One shaft drives both chains of a pallet conveyor. From its middle, two bearing units with 25 mm bores stand at ±440 mm. The pallet sprockets, of 104 mm pitch diameter, run at ±500 mm, with hubs from 494 to 524 mm. The driven sprocket, of 76 mm pitch diameter, runs at +385 mm with its hub from 360 to 390 mm, and its chain pulls downwards. All three have 25 mm bores for 8 x 7 x 28 mm keys. An empty pallet needs little torque, but a jam can bring 190 N m at 36 rpm. Frame posts leave 1240 mm between them. Thirty shafts a year.

All bores are 25 mm, so a bright-drawn C45 bar of that size serves without turning. It is sawn to 1070 mm, which carries it about 10 mm past the outer hubs, and the ends get 0.5 mm chamfers so that bearings and wheels slide on.

Three closed keyways, 4 mm deep, are milled at −509.5, +374.5 and +509.5 mm, the middles of the hubs. They all lie on one side, so the bar is clamped once.

The jam decides the strength. The drive chain then pulls with 190 / 0.038 = 5 kN, 55 mm inside a bearing, and bends the shaft with about 257 N m. If only the nearer pallet chain jams, it adds 206 N m at right angles, which makes 330 N m. On the section left by the keyway that is about 265 MPa, and the torsion adds to it. Bright C45 stands this in a jam, though not as daily duty; an empty pallet comes nowhere near it.

CAD program (CadQuery, mm):

```python
"""Head shaft."""

import cadquery as cq

CHAIN_10B_TOOTH = 9.1  # ISO 606
CHAIN_12B_TOOTH = 11.1  # ISO 606
SPROCKET_L = 30
SMALL_SPROCKET_KEY = (SPROCKET_L - CHAIN_10B_TOOTH) / 2
PALLET_SPROCKET_KEY = (SPROCKET_L - CHAIN_12B_TOOTH) / 2
KEY_8 = dict(w=8, l=28, sunk=4)  # DIN 6885, on a 25 shaft
CHAIN_RAIL_Y = 500
HEAD_SHAFT = dict(d=25, l=1070, drive=385)
LEAD_IN = 0.5


def chamfered_bar(d, z0, z1):
    return (
        cq.Workplane("XY", origin=(0, 0, z0))
        .circle(d / 2)
        .extrude(z1 - z0)
        .edges("%CIRCLE")
        .chamfer(LEAD_IN)
    )


def keyseat(key, d, z):
    """A closed keyway on the +x side of a shaft along z."""
    return (
        cq.Workplane("YZ", origin=(d / 2 - key["sunk"], 0, z))
        .slot2D(key["l"], key["w"], 90)
        .extrude(2 * key["sunk"])
    )


HEAD_KEYS = (
    -CHAIN_RAIL_Y - PALLET_SPROCKET_KEY,
    HEAD_SHAFT["drive"] - SMALL_SPROCKET_KEY,
    CHAIN_RAIL_Y + PALLET_SPROCKET_KEY,
)

shaft = chamfered_bar(HEAD_SHAFT["d"], -HEAD_SHAFT["l"] / 2, HEAD_SHAFT["l"] / 2)
for z in HEAD_KEYS:
    shaft = shaft.cut(keyseat(KEY_8, HEAD_SHAFT["d"], z))

result = shaft
```
